The wrist motor of a robot arm sits in an aluminium housing. Your piece closes the motor and carries the holding brake, which must stay centred on the shaft even with the outer cap off.

Datum is the shaft's axis and the housing's end face. The housing has a recess 150.05 mm across and 3 mm deep, with four M5 threads on a 68 mm radius. The motor's core, 115 mm across, stands 1.9 mm proud and its windings 10.9 mm. The brake sits 20 mm out: 87 mm across, with three M4 screws on a 36 mm radius that reach 7.7 mm past its seat. It holds 4 N m. A 22 mm shaft passes to it.

The cap has a 150 mm flange and four M5 screws, also on 68 mm, reaching 11 mm in. A 10 mm motor lead comes out 49 mm from the axis, through a soft sleeve 18 mm outside and 13 mm inside that is centred 48 mm from the axis and ends flush with the brake's seat. Wet outside. 30 a year.

Centring comes first, so the rim, the cavity and the shaft's hole are turned in one setting from 6061-T6 aluminium. The 150 mm rim drops 3 mm into the recess and puts the cover true to the shaft; the brake's three threads are placed from the same axis.

Inside, a 116 mm cavity clears the motor's core. It ends 12 mm above the housing's face, 1.1 mm beyond the windings. That leaves an 8 mm floor, just enough for the brake screws' 7.7 mm. A 26 mm hole gives the shaft 2 mm all round.

Two sets of four screws share the 68 mm circle, turned 45 degrees apart. One set holds this cover to the housing, with heads sunk 8 mm so the cap sits flat over them. The other four holes are tapped 12 mm deep for the cap. So the cap comes off and the brake stays put. The lead has an 18 mm hole at the brake's edge. The brake covers 4.5 mm of it, which leaves 11 mm of the sleeve's bore for the 10 mm lead.

Neither joint has a groove or gasket, and put together dry they would let the wet in to the motor and the brake. So both are bedded in a thin film of flange sealant, the rim in its recess and the cap's flange on the cover. The cap's film is renewed each time it comes off.

The model, in OpenSCAD:

```openscad
// Motor cover. It sits in the housing's recess on screws of its own, so the brake stays centred and fast when the cap is off.
// Its rim and the cap's flange are bedded in sealant.

$fn = 96;
eps = 0.01;

PITCH_5 = 0.8;
CLEAR_5 = 5.5;
LEAD_IN = 0.5;
STATOR_D = 115;
MOTOR_COVER_D = 150;
MOTOR_COVER_L = 20;
MOTOR_COVER_T = 8;
MOTOR_LEAD_AT = [0, 48];
MOTOR_LEAD_HOLE = 18;
MOTOR_COVER_PILOT = 3;
MOTOR_COVER_SINK = 8;
BRAKE_BOLT_R = 36;
BRAKE_HUB = [24, 18];
WRIST_CAP_BOLT_R = 68;

// Spots on a bolt circle.
module ring(r, count, start = 0) {
    for (k = [0 : count - 1])
        rotate([0, 0, start + k * 360 / count])
            translate([r, 0, 0])
                children();
}

// A hole down from the cover's top face.
module drill(d, depth, blind = false) {
    end = blind ? 0 : eps;
    translate([0, 0, MOTOR_COVER_L - depth - end])
        cylinder(d = d, h = depth + end + eps);
}

// A blind thread, with its core drilled two pitches deeper.
module tap_blind(m, pitch, depth) {
    drill(m, depth, blind = true);
    drill(m - pitch, depth + 2 * pitch, blind = true);
}

// The turned piece. Proud corners are chamfered.
module body() {
    outer = MOTOR_COVER_D / 2;
    recess = (STATOR_D + 1) / 2;
    bore = (BRAKE_HUB[0] + 2) / 2;
    bottom = -MOTOR_COVER_PILOT;
    top = MOTOR_COVER_L;
    web = MOTOR_COVER_L - MOTOR_COVER_T;

    rotate_extrude($fn = 192)
        polygon([
            [outer - LEAD_IN, bottom], [outer, bottom + LEAD_IN],
            [outer, top - LEAD_IN], [outer - LEAD_IN, top],
            [bore + LEAD_IN, top], [bore, top - LEAD_IN],
            [bore, web + LEAD_IN], [bore + LEAD_IN, web],
            [recess, web],
            [recess, bottom + LEAD_IN], [recess + LEAD_IN, bottom]
        ]);
}

difference() {
    body();
    translate(MOTOR_LEAD_AT) drill(MOTOR_LEAD_HOLE, MOTOR_COVER_T);
    ring(WRIST_CAP_BOLT_R, 4) {
        drill(CLEAR_5, MOTOR_COVER_L + MOTOR_COVER_PILOT);
        drill(10, MOTOR_COVER_SINK, blind = true);
    }
    ring(WRIST_CAP_BOLT_R, 4, 45) tap_blind(5, PITCH_5, 12);
    ring(BRAKE_BOLT_R, 3, 30) drill(4, MOTOR_COVER_T);
}
```
